Joins a robot's shoulder drive to its upper arm, and stores the cables that cross the joint. Datum: the joint axis as z, z = 0 on the fixed tower's face, which has forward on its left as seen from the arm; sizes in mm.

- Drive hub: hexagon 22 across flats from z = −5.5 to 12, corners turned to 24.2, M3 thread in its end; the tower's opening round it is 33.4
- Upper arm: 20 × 20 slotted profile, middle at z = 22.5, end 23 from the axis, held by M4 screws
- Travel: 150° upward from forward level, stops 3° beyond each end
- Tower's finger: radii 16.7 to 22.1, 76° wide, centred 60° below forward level, top at z = 9.5; its foot reaches z = 3.8
- Three 3 mm lines leave the finger and continue along the profile, in a sleeve round it: with the arm level, two lie 13.3 above the profile's middle at z = 29.9 and 33, and one 8 above it at z = 35.8
- A switch 20 above the axis must see a magnet from level to about 55°, and none above
- Torque 6.5 N·m; 12 N·m estimated at a stop
- 50 needed yearly, indoors

The cap must turn with the hub without play, yet let three lines through. I make it an open bobbin, 50 mm across and 36 mm deep, printed in PA12.

A boss reaches into the tower's opening and takes the hexagon over 17 mm. Its socket is milled to size after printing. The flats see 6.5 N·m ÷ (6 × ½ × 5.0 × 15 × 3.4 mm³) = 8.5 MPa. One M3 screw clamps a 4 mm floor under a 12 mm washer, which slides in from the side.

The finger's slot spans 76 + 150 + 6 = 232°, so its ends are the stops. Four magnets at 16° pitch sit between those ends and make the long switch signal.

The lines coil round a 23 mm post, in a room 10.5 mm wide and 28 mm high. The wall there is left open for coiling, with a groove for a snap-on cover. The profile enters a socket 27 mm deep with recessed M4 screws on three sides.

CAD program (CadQuery, mm):

```python
"""Shoulder cap. Its z is the joint axis, with the tower's face at z = 31; x runs along the upper arm, and y points down when that is level."""

import math
import cadquery as cq

SHOULDER_SWEEP = 150
OVERTRAVEL = 3  # from a limit to its hard stop
HUB_BEARING = (30, 37, 4)
HUB_SHOULDER_D = 32.2
HUB_SHOULDER_Z = 21.5
HUB_FACE_Z = HUB_SHOULDER_Z + HUB_BEARING[2]
HEX_AF = 22
HEX_TOP = 43
LEAD_IN = 0.3
PRINT_PLAY, PRINT_LEAD_IN = 0.2, 0.6
SHELL_FACE_Z, JOINT_GAP = 31, 4.5
M3_HOLE_D = 3.4
HEX_MOUTH_Z, HEX_CORNER_R = HUB_FACE_Z + 0.5, 2
HALL_R = 20
MAGNET_D = 4
MAGNET_H = 3
MAGNET_SUNK = 0.8
FLAG_MAGNETS, FLAG_PITCH = 4, 16  # the shoulder's row of magnets
SHOULDER_FINGER = (22.1, 150, 38)
FINGER_TOP, FINGER_PLAY = 40.5, 0.4
SOCKET, MOUTH_CHAMFER = 36, 2
CAP_EDGE_R = 10
SHOULDER_CAP_D, SHOULDER_INNER_R, SHOULDER_BLEND, SHOULDER_MOUTH, SHOULDER_SCREW_X, SHOULDER_HOLE_D = 50, 5, 10, 50, 30, 6
SHOULDER_FLOOR_X = 23
CAP_WALL, CAP_POST_D, CAP_POST_FILLET, CAP_BOSS_TOP, CAP_WASHER, CAP_WASHER_Z = 3, 23, 2, 44, (12, 3.2, 1), 47
COVER_BEAD, COVER_BEAD_TIP, COVER_BEAD_Z = 0.8, 0.3, 70.2  # the barb by which a cap's cover snaps in, and its ledge
SCREW_RECESS_D, SCREW_RECESS_H, SCREW_HOLE_D = 8, 4.5, 4.5
CAP_Z = SHELL_FACE_Z + JOINT_GAP
CAP_LINK_Z = CAP_Z + SOCKET / 2
PROFILE = 20
LINE_PITCH = 3.1
DUCT_D = 3.6
LANES = [(13.3, 7.4), (13.3, 10.5), (8, 13.3)]  # in one corner of a link, from its middle


def polar(r, angle):
    return r * math.cos(math.radians(angle)), r * math.sin(math.radians(angle))


def round_bar(d, z0, z1):
    return cq.Workplane("XY", origin=(0, 0, z0)).circle(d / 2).extrude(z1 - z0)


def turned(outline, angle=360):
    """A solid of revolution about z from (radius, z) corners."""
    return cq.Workplane("XZ").polyline(outline).close().revolve(angle, (0, 0, 0), (0, 1, 0))


def bore_lead_in(d, z, size, up=True):
    """The cone that chamfers a bore's mouth at z; up: the mouth faces +z."""
    inward = -size if up else size
    return turned([(0, z), (d / 2 + size, z), (d / 2, z + inward), (0, z + inward)])


def square_lead_in(side, size):
    """The pyramid that chamfers a square pocket whose mouth lies at z = 0 and faces +z."""
    return cq.Workplane("XY").rect(side + 2 * size, side + 2 * size).workplane(offset=-size).rect(side, side).loft()


def sector(outline, middle, half_angle):
    """Part of a solid of revolution about z from (radius, z) corners."""
    return turned(outline, 2 * half_angle).rotate((0, 0, 0), (0, 0, 1), middle - half_angle)


def lug(r0, r1, middle, half_angle, z0, z1):
    return sector([(r0, z0), (r1, z0), (r1, z1), (r0, z1)], middle, half_angle)


def lanes(x0, x1, z, side, up):
    """The ducts along one corner of a socket whose middle lies at z; side and up are the corner's signs."""
    return (
        cq.Workplane("YZ", origin=(x0, 0, 0))
        .pushPoints([(side * LANES[0][0], z + up * (LANES[0][1] + LANES[1][1]) / 2)])
        .slot2D(LINE_PITCH + DUCT_D, DUCT_D, 90)
        .pushPoints([(side * LANES[2][0], z + up * LANES[2][1])])
        .circle(DUCT_D / 2)
        .extrude(x1 - x0)
    )


def keyhole(d, mouth, blend):
    """Outline of the cap with its socket."""
    half = SOCKET / 2
    blend_x = math.sqrt((d / 2 + blend) ** 2 - (half + blend) ** 2)
    scale = (d / 2) / (d / 2 + blend)
    x, y = blend_x * scale, (half + blend) * scale  # where the round meets its blend
    return (
        cq.Workplane("XY", origin=(0, 0, CAP_Z))
        .moveTo(mouth, -half)
        .lineTo(mouth, half)
        .lineTo(blend_x, half)
        .tangentArcPoint((x, y), relative=False)
        .threePointArc((-d / 2, 0), (x, -y))
        .tangentArcPoint((blend_x, -half), relative=False)
        .close()
    )


def socket_cuts(floor, mouth, z, screw_x, sides):
    """The pocket for a profile, its lead-in and its recessed screw holes."""
    side, seat = PROFILE + 2 * PRINT_PLAY, SOCKET / 2 - SCREW_RECESS_H
    pocket = cq.Workplane("YZ", origin=(floor, 0, z)).rect(side, side).extrude(mouth - floor)
    lead_in = square_lead_in(side, LEAD_IN).rotate((0, 0, 0), (0, 1, 0), 90).translate((mouth, 0, z))
    hole = turned([(0, 0), (SCREW_HOLE_D / 2, 0), (SCREW_HOLE_D / 2, seat), (SCREW_RECESS_D / 2, seat), (SCREW_RECESS_D / 2, SOCKET), (0, SOCKET)])
    # sides: 0 toward +z, 90 toward -y
    return [pocket, lead_in] + [hole.rotate((0, 0, 0), (1, 0, 0), angle).translate((screw_x, 0, z)) for angle in sides]


SHOULDER_SIDES = (0, 90, 270)
SHOULDER_MAGNETS = [polar(HALL_R, n * FLAG_PITCH - 90) for n in range(FLAG_MAGNETS)]


def hex_socket(mouth, floor):
    """The socket for a hub's hexagon. It is milled after printing, size for size, so that the joint has no play there."""
    return (
        cq.Workplane("XY", origin=(0, 0, mouth))
        .polygon(6, HEX_AF / math.cos(math.radians(30)))
        .extrude(floor - mouth)
        .edges("|Z")
        .fillet(HEX_CORNER_R)
        .rotate((0, 0, 0), (0, 0, 1), 30)
        .union(bore_lead_in(HEX_AF, mouth, PRINT_LEAD_IN, up=False))
    )


def round_half_angle(d, blend):
    """Half the angle of a cap's round, up to the blends into its socket."""
    return 180 - math.degrees(math.asin((SOCKET / 2 + blend) / (d / 2 + blend)))


def barb(r, ledge, tip):
    """(radius, z) corners of a cover's barb or its groove: a square ledge above, and a ramp of 45 degrees below."""
    return [(r, ledge), (r - COVER_BEAD, ledge), (r - COVER_BEAD, ledge - tip), (r, ledge - tip - COVER_BEAD)]


def cap_body(d, mouth, blend, inner_r, finger_sizes, middle, swing, magnets):
    """A cap, which turns by +-swing about the angle middle in its shell. Without its cover it is an open bobbin for the cables."""
    finger_r, direction, half_angle = finger_sizes
    r, post, top, face = HUB_SHOULDER_D / 2, CAP_POST_D / 2, CAP_Z + SOCKET, d / 2 - CAP_EDGE_R
    cap = (
        keyhole(d, mouth, blend)
        .extrude(SOCKET)
        .faces(">Z").edges("not >X").fillet(CAP_EDGE_R)
        .faces("<Z").edges("not >X").fillet(inner_r)
        .faces(">X").edges().chamfer(MOUTH_CHAMFER)
    )
    # room for the cable coil round the post
    room = (
        cq.Workplane("XY", origin=(0, 0, FINGER_TOP))
        .circle(d / 2 - CAP_WALL)
        .circle(post)
        .extrude(top - CAP_WALL - FINGER_TOP)
        .faces(">Z").edges(cq.selectors.RadiusNthSelector(-1)).fillet(CAP_EDGE_R - CAP_WALL)
        .faces("<Z").edges(cq.selectors.RadiusNthSelector(-1)).fillet(inner_r - CAP_WALL)
        .faces(">Z").edges(cq.selectors.RadiusNthSelector(0)).fillet(CAP_POST_FILLET)
    )
    cap = cap.cut(room)
    # the cover's place, between the lines where the rounds begin, with the groove for its barb
    seat, groove = CAP_Z + inner_r, barb(face, COVER_BEAD_Z, COVER_BEAD_TIP + PRINT_PLAY)
    cap = cap.cut(sector([(d / 2 - CAP_WALL - 2, seat), (d, seat), (d, top + 1), (face, top + 1), *groove, (face, top - CAP_EDGE_R)], 180, round_half_angle(d, blend)))
    # boss, whose socket's floor is clamped on the hub's end by a wide washer that slides in from the side
    cap = cap.union(turned([(0, HEX_MOUTH_Z), (r - LEAD_IN, HEX_MOUTH_Z), (r, HEX_MOUTH_Z + LEAD_IN), (r, CAP_BOSS_TOP), (0, CAP_BOSS_TOP + r)]))
    cap = cap.cut(hex_socket(HEX_MOUTH_Z, HEX_TOP)).cut(round_bar(M3_HOLE_D, HEX_TOP, top))
    washer_w = CAP_WASHER[0] + 2 * PRINT_PLAY
    cap = cap.cut(
        cq.Workplane("XY", origin=(-post, 0, CAP_WASHER_Z))
        .slot2D(2 * post + washer_w, washer_w)
        .extrude(CAP_WASHER[2] + 2 * PRINT_PLAY)
    )
    # the finger's slot, and the magnets between its ends
    cap = cap.cut(lug(r + 0.1, finger_r + FINGER_PLAY, direction - middle, half_angle + swing + OVERTRAVEL, CAP_Z - 1, FINGER_TOP + CAP_WALL))
    return cap.cut(
        cq.Workplane("XY", origin=(0, 0, CAP_Z))
        .pushPoints(magnets)
        .circle(MAGNET_D / 2 + PRINT_PLAY)
        .extrude(MAGNET_SUNK + MAGNET_H)
    )


SHOULDER_MIDDLE = 90 - SHOULDER_SWEEP / 2

cap = cap_body(SHOULDER_CAP_D, SHOULDER_MOUTH, SHOULDER_BLEND, SHOULDER_INNER_R, SHOULDER_FINGER, SHOULDER_MIDDLE, SHOULDER_SWEEP / 2, SHOULDER_MAGNETS)
cap = cap.cut(round_bar(SHOULDER_HOLE_D, CAP_WASHER_Z, CAP_Z + SOCKET))
for cut in socket_cuts(SHOULDER_FLOOR_X, SHOULDER_MOUTH, CAP_LINK_Z, SHOULDER_SCREW_X, SHOULDER_SIDES):
    cap = cap.cut(cut)
cap = cap.cut(lanes(CAP_POST_D / 2, SHOULDER_MOUTH, CAP_LINK_Z, -1, 1))

result = cap
```
